- Carries a small transformer's windings, holds its ferrite core and stands on a circuit board.
- Datum: board top, below the part's centre; Y follows the core's centre leg.
- Eight terminals of 0.45 mm square wire, 0.595 mm over corners: X ±1.905 and ±5.715, Y ±5.08, upper ends at Z 4.0. Each must hold 5 N.
- Wire of 0.5 mm is wrapped twice round the terminals above the board.
- Core: centre leg up to 3.7 mm square, backs as high, outer legs from 8.9 mm apart, window from 9.0 mm long.
- A spring clip from each end: inside span 13.2 mm, strip 3.5 mm, tabs 5 mm wide, catching at Y ±4.1.
- Winding room: 10 mm² or more.
- Thumb press on the middle: 50 N.
- V-0 required, 155 °C wanted, low cost first.
- Room: X 16, Y 18, Z 13 mm.
- 2,000,000 a year.

Low cost at two million a year points to one injection moulding. PBT with 30% glass gives V-0 cheaply but bears only 130 °C, so the 155 °C wish is missed.

The bore is 3.9 mm square, opening to 4.0 mm, and clears the leg by 0.1 mm a side. A 5.3 mm tube and 8.7 mm flanges leave 12.0 mm² for wire and still pass between the outer legs.

Feet lift the bosses 1.6 mm, room for two wraps and solder. Round 0.5 mm holes, smaller than the terminals' corners, make them bite. Slots between the bosses lead the wire down.

Rails and ledges are 14.1 mm wide, so the tabs of a centred clip catch by 0.45 mm; 24° wedges spread them on the way.

The thumb's force peaks where tube and flange meet the rail. Fillets of 0.4 and 0.2 mm and a slanted lower flange thicken that neck, which still needs a load test.

Mould halves open along Z, and slides along Y form bore and core seats.

The model, in CadQuery:

```python
"""Body. Z counts from the terminals' lower tips, 3.4 mm below the board top."""

from math import radians, tan

import cadquery as cq

DRAFT = 0.5
LEAN = tan(radians(DRAFT))
EDGE_R = 0.1
WALL = 0.7
PITCH = 3.81
ROW_SPAN = 10.16
PINS_IN_ROW = 4
HOLE_D, HOLE_DEPTH, LEAD_IN = 0.5, 2.5, 0.1  # the pin is 0.095 larger over its corners
BOARD_Z, BOSS_Z, AXIS_Z, LEDGE_Z = 3.4, 5.0, 10.75, 14.0
BORE, MOUTH = 3.9, 4.0  # square, at the middle and at the ends
TUBE = 5.3
TUBE_R = 0.4
ROOT_R, SEAT_R = 0.4, 0.2  # fillets from flange to tube and rail, as the neck needs them, all round
FLANGE_W, FLANGE_SPAN, FLANGE_R = 8.7, 8.6, 0.4
FLANGE_Y = FLANGE_SPAN / 2
WINDING_Y = FLANGE_Y - WALL - LEAN * MOUTH / 2  # inner face of the flange, at the rail's top
MOUTH_Y = FLANGE_Y + SEAT_R
TOP_Z = AXIS_Z + FLANGE_W / 2
SKIRT_W, SKIRT_Z = 13, AXIS_Z - FLANGE_W / 2  # the flange below the rail's top
WIDTH, INNER_Y, OUTER_Y, LEDGE_R = 14.1, 4.1, 7.1, 0.2
SEAT_Z, ROOF_Z = AXIS_Z - MOUTH / 2, AXIS_Z + MOUTH / 2
GROOVES, GROOVE_PITCH, GROOVE_W, GROOVE_DEPTH, GROOVE_ANGLE = 19, 0.6, 0.4, 0.07, 45
RAMP_W, RAMP_RISE = 4.6, 0.25
WEDGE_W, WEDGE_L, WEDGE_R = 1.15, 2.55, 0.3
WEDGE_H = 5.5  # room for the 5 wide ends of the core's spring clips
WEDGE_LOW_Z = AXIS_Z - WEDGE_H / 2
MARK_D, MARK_H, MARK_X, MARK_Y = 1.6, 0.06, 4.5, 5.4
RIB_T, RIB_L, RIB_R = 0.8, 3.0, 0.2
SLOT_W, SLOT_Z, SLOT_ANGLE, SLOT_R = 2.2, 7.65, 7, 0.7
SLOT_RISES = (0.7, 0.35, 0.7)  # at the flange, the slots' roofs lead the wire up to the tube
BOSS_Y, BOSS_R = 6.4, 0.3
RECESS_W, LIP_Z = 7.4, 8.25  # the lip over the pegs thickens toward its root, so that it fills
PEG_D, PEG_L, PEG_Z, PEG_R, PEG_TAPER = 0.85, 1.15, 7.0, 0.3, 5
LENGTH, BLOCK_Z, BLOCK_R, BLOCK_INSET = 16.1, 7.2, 0.35, 0.05
FOOT_L, FOOT_INSET, FOOT_Z = 0.9, 0.1, BOSS_Z + BLOCK_R


def across(y, z=0):
    """Sketch plane square to the tube; its normal points to +y."""
    return cq.Workplane(cq.Plane((0, y, z), (-1, 0, 0), (0, 1, 0)))


def under(z, y=0):
    """Level sketch plane; its normal points down."""
    return cq.Workplane(cq.Plane((0, y, z), (-1, 0, 0), (0, 0, -1)))


def half_spool():
    """Half of the winding tube, with its flange."""
    # Flange, with a rounded rim and a fillet to the rail's top
    outside = (
        cq.Workplane("XY", origin=(0, FLANGE_Y, SEAT_Z))
        .box(2 * FLANGE_W, LENGTH, TOP_Z, centered=(True, False, False))
        .edges("|X")
        .fillet(SEAT_R)
    )
    spool = (
        cq.Workplane("XY", origin=(0, WINDING_Y + WALL, SEAT_Z))
        .rect(FLANGE_W, 2 * WALL)
        .extrude(TOP_Z - SEAT_Z, taper=DRAFT)
        .cut(outside)
    )
    spool = spool.edges("|Y").edges(">Z").fillet(FLANGE_R)
    spool = spool.faces("<Y").edges("not <Z").fillet(EDGE_R)

    # Its skirt bounds the winding below the tube, and runs into the rail on a plain slant
    skirt = (
        under(SEAT_Z)
        .polyline([
            (-FLANGE_W / 2, WINDING_Y), (FLANGE_W / 2, WINDING_Y),
            (SKIRT_W / 2, FLANGE_Y), (-SKIRT_W / 2, FLANGE_Y),
        ])
        .close()
        .extrude(SEAT_Z - SKIRT_Z, taper=DRAFT)
    )
    spool = spool.union(skirt)

    # Tube, with a fillet all round its root
    tube = cq.Sketch().trapezoid(TUBE * (1 + LEAN), TUBE, 90 - DRAFT).vertices().fillet(TUBE_R)
    spool = spool.union(across(0, AXIS_Z).placeSketch(tube).extrude(INNER_Y))
    reach = TUBE / 2 + ROOT_R
    root = cq.selectors.BoxSelector(
        (-reach, WINDING_Y - EDGE_R, AXIS_Z - reach),
        (reach, WINDING_Y + EDGE_R, AXIS_Z + reach),
        boundingbox=True,
    )
    return spool.edges(root).fillet(ROOT_R)


# Ledge with two ejector marks
ledge = cq.Sketch().rect(WIDTH, OUTER_Y - INNER_Y).vertices(">Y").fillet(LEDGE_R)
body = (
    cq.Workplane("XY", origin=(0, (INNER_Y + OUTER_Y) / 2, ROOF_Z))
    .placeSketch(ledge)
    .extrude(LEDGE_Z - ROOF_Z, taper=DRAFT)
    .faces(">Z")
    .edges()
    .fillet(EDGE_R)
)
marks = (
    cq.Workplane("XY", origin=(0, MARK_Y, LEDGE_Z))
    .pushPoints([(-MARK_X, 0), (MARK_X, 0)])
    .circle(MARK_D / 2)
    .extrude(MARK_H)
)
body = body.union(marks)

# Pin rail, stepped down along its outer side, and the spool that joins it to the ledge
rail = (
    under(SEAT_Z, (INNER_Y + BOSS_Y) / 2)
    .rect(WIDTH, BOSS_Y - INNER_Y)
    .extrude(SEAT_Z - BOSS_Z, taper=DRAFT)
)
rail = rail.union(
    under(SEAT_Z, (INNER_Y + LENGTH / 2) / 2)
    .rect(WIDTH - 2 * BLOCK_INSET, LENGTH / 2 - INNER_Y)
    .extrude(SEAT_Z - BOSS_Z, taper=DRAFT)
)
rail = rail.cut(
    cq.Workplane("XY", origin=(0, OUTER_Y, BLOCK_Z))
    .box(WIDTH, LENGTH, SEAT_Z - BLOCK_Z, centered=(True, False, False))
)
body = body.union(rail).union(half_spool())

# Three wire slots, with a seam beside the corner blocks, leave four bosses
for y, width, radius in ((BOSS_Y, SLOT_W + 2 * BLOCK_INSET, BLOCK_R), (INNER_Y, SLOT_W, SLOT_R)):
    profile = (
        cq.Sketch()
        .rarray(PITCH, 1, PINS_IN_ROW - 1, 1)
        .trapezoid(width, SLOT_Z - BOSS_Z, 90 - SLOT_ANGLE)
        .reset()
        .vertices(">Y")
        .fillet(radius)
    )
    slots = across(y, (BOSS_Z + SLOT_Z) / 2).placeSketch(profile).extrude(LENGTH)
    body = body.cut(slots)
slot_ends = sorted(slots.faces("<Y").vals(), key=lambda f: f.Center().x)
for slot, rise in zip(slot_ends, SLOT_RISES):
    inward = cq.Vector(0, -WALL, rise)
    body = body.cut(cq.Workplane(obj=cq.Solid.extrudeLinear(slot.outerWire(), [], inward)))

# The inner two are set back under a lip
spread = 2 * LEAN * SLOT_Z
recess = (
    cq.Workplane("XY", origin=(0, BOSS_Y + LENGTH / 2, 0))
    .rect(RECESS_W + spread, LENGTH + spread)
    .extrude(SLOT_Z, taper=DRAFT)
)
lip = (
    cq.Workplane("YZ")
    .polyline([(BOSS_Y, SLOT_Z), (OUTER_Y, SLOT_Z), (OUTER_Y, LIP_Z)])
    .close()
    .extrude(RECESS_W / 2, both=True)
)
body = body.cut(recess).cut(lip)

# Rounded corner blocks, and rounded lower edges on blocks and bosses for the wire
blocks = cq.selectors.BoxSelector(
    (-WIDTH, OUTER_Y + EDGE_R, BOSS_Z + EDGE_R), (WIDTH, LENGTH, SEAT_Z)
)
body = body.edges(blocks).fillet(BLOCK_R)
for low, high in ((BOSS_Y, LENGTH), (INNER_Y, BOSS_Y)):
    span = cq.selectors.BoxSelector((-WIDTH, low, BOARD_Z), (WIDTH, high, SEAT_Z))
    body = body.edges("|Y").edges("<Z").edges(span).fillet(BOSS_R)

# Pegs that guide the wire
peg_root = BOSS_Y - ROW_SPAN / 2
pegs = (
    across(ROW_SPAN / 2, PEG_Z)
    .pushPoints([(-PITCH / 2, 0), (PITCH / 2, 0)])
    .circle(PEG_D / 2 + peg_root * tan(radians(PEG_TAPER)))
    .extrude(peg_root + PEG_L, taper=PEG_TAPER)
    .faces(">Y")
    .edges()
    .fillet(PEG_R)
)
body = body.union(pegs)

# Feet that stand on the board, rooted above the blocks' rounded edges
foot = cq.Sketch().rect(WALL, FOOT_L).vertices(">X and >Y").fillet(BLOCK_R)
feet = (
    under(FOOT_Z, LENGTH / 2 - FOOT_INSET - FOOT_L / 2)
    .center(WIDTH / 2 - FOOT_INSET - WALL / 2, 0)
    .placeSketch(foot)
    .extrude(FOOT_Z - BOARD_Z, taper=DRAFT)
    .mirror("YZ", union=True)
)
body = body.union(feet)

# Bore, which opens toward its mouth
flare = (MOUTH - BORE) / 2
bore = cq.Workplane("XY", origin=(0, 0, AXIS_Z)).wedge(
    BORE, MOUTH_Y, BORE, -flare, -flare, BORE + flare, BORE + flare, centered=(True, False, True)
)
body = body.cut(bore)

# The core's seat opens outward, with a ramp above for the centre leg and ridges below
spread = 2 * LEAN * OUTER_Y
seat = (
    cq.Workplane("XZ", origin=(0, MOUTH_Y + OUTER_Y, AXIS_Z))
    .rect(LENGTH + spread, MOUTH + spread)
    .extrude(OUTER_Y, taper=DRAFT)
)
ramp = (
    cq.Workplane("YZ")
    .polyline([(MOUTH_Y, ROOF_Z), (OUTER_Y, ROOF_Z), (OUTER_Y, ROOF_Z + RAMP_RISE)])
    .close()
    .extrude(RAMP_W / 2, both=True)
)
groove_profile = (
    cq.Sketch()
    .rarray(GROOVE_PITCH, 1, GROOVES, 1)
    .trapezoid(GROOVE_W, GROOVE_DEPTH, GROOVE_ANGLE, angle=180)
)
grooves = (
    across(MOUTH_Y, SEAT_Z - GROOVE_DEPTH / 2)
    .placeSketch(groove_profile)
    .extrude(OUTER_Y - MOUTH_Y)
)
body = body.cut(seat).cut(ramp).cut(grooves)

# Wedges that spread a spring clip's ends until they snap behind rail and ledge
wedges = (
    cq.Workplane("XY", origin=(WIDTH / 2, OUTER_Y, WEDGE_LOW_Z))
    .polyline([(0, 0), (-WEDGE_W, 0), (0, -WEDGE_L)])
    .close()
    .extrude(WEDGE_H)
    .mirror("YZ", union=True)
)
body = body.cut(wedges)
body = (
    body.edges()
    .filter(
        lambda e: e.Center().y > BOSS_Y
        and abs(abs(e.Center().x) - (WIDTH / 2 - WEDGE_W)) < EDGE_R
        and e.BoundingBox().zlen > WALL / 2
    )
    .fillet(WEDGE_R)
)

body = body.mirror("XZ", union=True)
rib = (
    cq.Workplane("XY", origin=(0, FLANGE_Y - WALL / 2 + RIB_L / 2, LEDGE_Z))
    .rect(RIB_T, RIB_L)
    .extrude(TOP_Z - LEDGE_Z, taper=DRAFT)
    .edges(cq.selectors.BoxSelector(
        (-RIB_T, FLANGE_Y, LEDGE_Z + RIB_R), (RIB_T, OUTER_Y, TOP_Z + RIB_R)
    ))
    .fillet(RIB_R)
)
body = body.union(rib)

# Blind round holes with a lead-in, into which the pins' corners bite
holes = (
    cq.Workplane("XY", origin=(0, 0, BOSS_Z))
    .rarray(PITCH, ROW_SPAN, PINS_IN_ROW, 2)
    .circle(HOLE_D / 2)
    .extrude(HOLE_DEPTH)
)
rims = cq.selectors.BoxSelector(
    (-WIDTH / 2, -BOSS_Y, BOSS_Z - EDGE_R), (WIDTH / 2, BOSS_Y, BOSS_Z + EDGE_R), boundingbox=True
)
body = body.cut(holes).edges("%CIRCLE").edges(rims).chamfer(LEAD_IN)

result = body
```
